- Heart of a universal joint at the end of a motion platform's leg: it holds two pins at right angles, whose axes cross at one point. That point is the datum.
- Pin one: 19.99 mm, along x. It rocks in a bracket whose bush flanges leave 40 mm between them.
- Pin two: 11.99 mm, along y. It passes through a 13 mm cross hole in pin one, and rocks in a fork whose bush flanges leave 41 mm.
- Both pins must sit tight in this piece.
- A shim, nominally 0.5 mm, goes on each of the four sides; total end play 0.05 mm per axis.
- Room along the leg: a screw head in the fork stands 31 mm from the datum, the bracket's sole 45 mm. Both swing past.
- Load: 5 kN push or pull along the leg.
- 720 a year, indoors.

The flange gaps set two of the sizes. Less two shims and the play, the block is 38.95 mm along x and 39.95 mm along y.

The third size is free. At 32 mm high it leaves 6 mm of steel above and below the larger bore. Turning about either pin, its corners sweep less than 26 mm, inside the 31 mm to the screw head in the fork.

The bores are reamed 0.02 mm under the pins for a press fit. The thin pin is gripped only outside the thick one, over about 9.5 mm on each side. At 5 kN that is 5,000 / (2 × 9.5 × 12) = 22 MPa, easy for C45.

It is milled from bar, with both widths cut in one set-up so that the faces stay square to each other. Chamfers of 1 mm on the top and bottom edges lead the block, and the shims after it, between the flanges.

The model, in build123d:

```python
"""Cross block. Its chamfers lead it in between the flanges of the bushes, and the shims in after it."""

from build123d import *

LEAD_IN = 0.5
SHIM = 0.5  # DIN 988, chosen at assembly to take out the play
EAR_IN = 21.5
END_PLAY = 0.05
THICK_PIN = 20
THICK_FLANGE_T = 1.5
THIN_PIN = 12
THIN_FLANGE_T = 1
BLOCK_X, BLOCK_Y = (2 * (EAR_IN - flange - SHIM) - END_PLAY for flange in (THICK_FLANGE_T, THIN_FLANGE_T))
BLOCK_H, BLOCK_CORNER, BLOCK_LEAD_IN = 32, 3, 1
PIN_PRESS = 0.02
THICK_JOURNAL, THIN_JOURNAL = THICK_PIN - 0.01, THIN_PIN - 0.01  # h6
DOWN = (Align.CENTER, Align.CENTER, Align.MAX)


def bore(d, depth, lead_in=0.0):
    """A round hole into the face, with a chamfer at its mouth."""
    Cylinder(d / 2, depth, align=DOWN, mode=Mode.SUBTRACT)
    if lead_in:
        Cone(d / 2, d / 2 + lead_in, lead_in, align=DOWN, mode=Mode.SUBTRACT)


with BuildPart() as block:
    with BuildSketch():
        RectangleRounded(BLOCK_X, BLOCK_Y, BLOCK_CORNER)
    extrude(amount=BLOCK_H / 2, both=True)
    chamfer(block.edges().group_by(Axis.Z)[0] + block.edges().group_by(Axis.Z)[-1], BLOCK_LEAD_IN)
    with Locations(*[Rot(Y=turn) * Pos(Z=BLOCK_X / 2) for turn in (-90, 90)]):
        bore(THICK_JOURNAL - PIN_PRESS, BLOCK_X / 2, LEAD_IN)
    with Locations(*[Rot(X=turn) * Pos(Z=BLOCK_Y / 2) for turn in (-90, 90)]):
        bore(THIN_JOURNAL - PIN_PRESS, BLOCK_Y / 2, LEAD_IN)

result = block.part
```
